On each rotor of a drone, this part presses the propeller onto its seat and closes the hub's cup. Heights are from the top of the propeller's boss, on the rotor's axis.
- Propeller boss: 40 mm diameter.
- Cup: 62.6 mm bore, 65 mm outside, rim at 2.2 mm. It must not take the clamping force.
- Cap: 35 mm diameter, seated 2 mm above the boss. Four M4 screws pass through everything on a 24 mm circle, at 45° to the blades.
- Four 5 mm holes in the cap, on a 23 mm circle midway between the screws, continue through.
- Thrust 145 N upward, torque 4.7 N m, up to 5,300 rpm.
- Make 400 a year.

Thrust pushes the propeller up against this lid, and the screws hold it down: 145 / 4 = 36 N each, far less than their clamping force. The centre is a 2 mm disc squeezed between boss and cap, so it is pressed flat rather than bent and needs no more thickness.

The clamping force must reach the propeller, so the lid's shoulder stays 0.5 mm above the cup's rim. Below the shoulder it enters the cup with 0.1 mm of play all round. Above it, a raised rim matches the cup's 65 mm outside and stands 6 mm over the boss, and the hollow inside it saves weight.

At 5,300 rpm balance matters. I turn the piece from 6061-T6 bar, so that every diameter runs true, and drill the screw holes and the four 5 mm holes in a jig. An 8 mm hole opens the centre.

The model, in FreeCAD:

```python
"""Hub lid. It stands upright on the rotor's axis, with the top of the propeller's boss at z = 147."""

import math
import FreeCAD as App
import Part
from FreeCAD import Vector

CLEAR = {2.5: 2.9, 3: 3.4, 4: 4.5}             # clearance holes for metric screws, by thread size


def polar(radius, angles):
    return [(radius * math.cos(math.radians(a)), radius * math.sin(math.radians(a))) for a in angles]


SQUARE, DIAGONAL = (0, 90, 180, 270), (45, 135, 225, 315)
PROP_Z = 135
PROP_T = 12
HUB_SCREWS = polar(12, DIAGONAL)
HUB_R = 32.5
HUB_BORE_R = 31.3
HUB_TOP = 149.2
LID_TOP = 153
CAP_Z = 149
LID_GAP = 0.5                  # the lid bears on the propeller, not on the cup
LID_OUT = [(HUB_BORE_R - 0.6, PROP_Z + PROP_T), (HUB_BORE_R - 0.1, PROP_Z + PROP_T + 0.5), (HUB_BORE_R - 0.1, HUB_TOP + LID_GAP), (HUB_R, HUB_TOP + LID_GAP), (HUB_R, LID_TOP - 1), (HUB_R - 1, LID_TOP)]
LID_IN = [(4, PROP_Z + PROP_T), (4, CAP_Z), (26, CAP_Z), (29, LID_TOP)]
CAP_HOLES = polar(11.5, SQUARE)
CAP_HOLE = 5


def half_section(outside, inside):
    """The section of a turned piece, in the XZ plane."""
    points = [Vector(x, 0, z) for x, z in outside + inside[::-1]]
    return Part.Face(Part.makePolygon(points + points[:1]))


def bores(places, d):
    """Cylinders to cut right through the lid."""
    return [Part.makeCylinder(d / 2, LID_TOP - PROP_Z, Vector(x, y, PROP_Z)) for x, y in places]


lid = half_section(LID_OUT, LID_IN).revolve(Vector(0, 0, 0), Vector(0, 0, 1), 360)
lid = lid.cut(bores(HUB_SCREWS, CLEAR[4]) + bores(CAP_HOLES, CAP_HOLE))

result = lid
Part.show(result)
```
